Operators swing a control console round by hand, so its steel case gets a handle on each side.

The case's side wall is 2 mm sheet, 75 mm deep and 272 mm high. Measure from its lower rear corner. A keyboard bracket covers the wall from 37 to 57 mm forward, up to 53 mm high, and a door flange covers everything further forward than 60 mm. The handle has to stay behind these. It may stand out at most 110 mm from the wall.

A whole hand in a work glove must fit, at any height. People pull with up to 150 N in any direction. The case is painted after the handles are on. We need 40 a year.

A bow of round tube gives a grip at any height and has no edges. I take 20 mm S235 tube with a 2 mm wall: comfortable to hold, and it welds straight to the steel case before painting.

The bow is 240 mm between leg centres and 88 mm out to the bar's centre, 98 mm overall. That leaves 78 mm behind the bar and 220 mm between the legs for a gloved hand. The legs stand 18 mm from the rear edge, which keeps them 9 mm clear of the keyboard bracket.

Two bends of 30 mm centre radius, one and a half tube diameters, shape it from one length. The ends are cut square. The case wall shuts both of them, and without a vent trapped air would blow through the last of the weld. A deburred 4 mm hole in the rear of one leg lets it out. It sits 12 mm from the wall, clear of the weld and of the hand on the bar.

A sideways pull of 150 N close to one leg puts up to 150 N × 88 mm = 13 N m into it. Over a modulus of 464 mm³ this is 28 MPa. Even four times that at the vent's edge, about 110 MPa, is under half of the steel's yield of 235 MPa. The tube is ample; the thin case wall round the welds is what needs a pull test.

The part in CadQuery (millimetres):

```python
"""Grab handle.

The origin lies on the case wall midway between the legs, 18 mm forward of the wall's lower rear corner and 136 mm above it.
x points out of the wall, y runs along its height, z points forward.
"""

import cadquery as cq

SHEET = 2
GRAB_D = 20
GRAB_OUT = 88
GRAB_H = 240
GRAB_R = 30
VENT_D = 4
VENT_OUT = 12  # from the case wall, clear of the weld

path = (
    cq.Workplane("XY")
    .moveTo(0, -GRAB_H / 2)
    .lineTo(GRAB_OUT - GRAB_R, -GRAB_H / 2)
    .tangentArcPoint((GRAB_OUT, -GRAB_H / 2 + GRAB_R), relative=False)
    .lineTo(GRAB_OUT, GRAB_H / 2 - GRAB_R)
    .tangentArcPoint((GRAB_OUT - GRAB_R, GRAB_H / 2), relative=False)
    .lineTo(0, GRAB_H / 2)
)

piece = (
    cq.Workplane("YZ", origin=(0, -GRAB_H / 2, 0))
    .circle(GRAB_D / 2)
    .circle(GRAB_D / 2 - SHEET)
    .sweep(path)
)

# lets the air out while the ends are welded shut; through the rear wall of one leg only
vent = (
    cq.Workplane("XY", origin=(VENT_OUT, -GRAB_H / 2, -GRAB_D))
    .circle(VENT_D / 2)
    .extrude(GRAB_D)
)

result = piece.cut(vent)
```
